At each end of a robot's hood, one piece ties the upright aluminium wall to the deck above. At the rear it also backs the emergency stop button, which people hit with a fist: take 300 N, straight inward. Both ends get the same piece, 200 a year.

Datum: the button's axis at the wall's outer face. The wall is 1.5 mm thick, is screwed to the frame 67 mm below the axis and ends 29 mm above it. The deck's two M5 studs point down, 62 mm inward and 65 mm to each side. Between deck and your piece lies a plastic lip, whose underside is 67 mm up. The plastic shoulder curves down from there to the wall. Its inner surface has a radius of 40 mm about a line 46 inward and 27 up. A lamp's top edge is 20 mm below the axis. The button has a 22 mm thread, with its nut inside.

The push comes in about halfway between the wall's screws and the deck, so each takes some 150 N. Thin wall sheet alone would dent there. The hanger doubles it: 1.9 mm 5052 aluminium, 160 mm wide, welded flat against the wall and clamped under the button's nut through a 23 mm hole.

At that hole the moment is 150 N × 66 mm = 9.9 N m. The remaining 137 mm of width has 82 mm³, which gives 120 MPa even without the wall's help.

From the wall it leans inward at 45° and then lies flat under the plastic lip. Two bends of 45° are easy to make, and the slant cuts across inside the shoulder's curve, up to 13 mm from it. The lower edge ends 2 mm above the lamp.

The stud holes are 6.5 mm for M5, because welded wall and studded deck won't meet exactly.

The model, in OpenSCAD:

```openscad
// End hanger. Ties the wall's end to two deck studs, and backs it where a fist hits the stop button.

$fn = 96;

DECK_TOP = 382;
SKIN_T = 1.52;
SHOULDER_T = 6;
STOP_Z = 309;
THIN_T = 1.9;  // sheet: thickness
THIN_R = 2.5;  // sheet: inside bend radius
LOOSE_5 = 6.5;  // M5 hole that takes up a weldment's scatter
HANGER_W = 30;
HANGER_KNEE = 329;
HANGER_IN = 76;
HANGER_X = 65;
STUD_INSET = 62;
HANGER_TOP = DECK_TOP - SHOULDER_T - THIN_T / 2 - HANGER_KNEE;
END_HANGER_LOW = 291;
END_HANGER_HOLE = 23;
SIDES = [-1, 1];  // a stud hole on each side of the button

LEG = SKIN_T + THIN_T / 2;  // middle of the upright leg
BEND_R = THIN_R + THIN_T / 2;  // bend radius at the sheet's middle
BEND_STEP = 3.75;  // degrees per facet

function arc(centre, r, from, to) =
    [for (a = [from : -BEND_STEP : to]) centre + r * [cos(a), sin(a)]];

// One face of the sheet, from the low end to the inner end, with bends of radius r.
function sheet_face(low, r) =
    let (setback = BEND_R * tan(22.5))
    concat(
        [[LEG + BEND_R - r, low - HANGER_KNEE]],
        arc([LEG + BEND_R, -setback], r, 180, 135),
        arc([LEG + HANGER_TOP + setback, HANGER_TOP - BEND_R], r, 135, 90),
        [[HANGER_IN, HANGER_TOP - BEND_R + r]]
    );

// Its origin is on the wall's outer face at the knee, with y inward.
module hanger_section(low) {
    outer = sheet_face(low, THIN_R + THIN_T);
    inner = sheet_face(low, THIN_R);
    polygon(concat(outer, [for (i = [len(inner) - 1 : -1 : 0]) inner[i]]));
}

module hanger() {
    difference() {
        rotate([90, 0, 90])
            linear_extrude(height = 2 * HANGER_X + HANGER_W, center = true)
                hanger_section(END_HANGER_LOW);
        for (s = SIDES)
            translate([s * HANGER_X, STUD_INSET, HANGER_TOP])
                cylinder(d = LOOSE_5, h = 2 * THIN_T, center = true);
        translate([0, LEG, STOP_Z - HANGER_KNEE])
            rotate([90, 0, 0])
                cylinder(d = END_HANGER_HOLE, h = 2 * THIN_T, center = true);
    }
}

hanger();
```
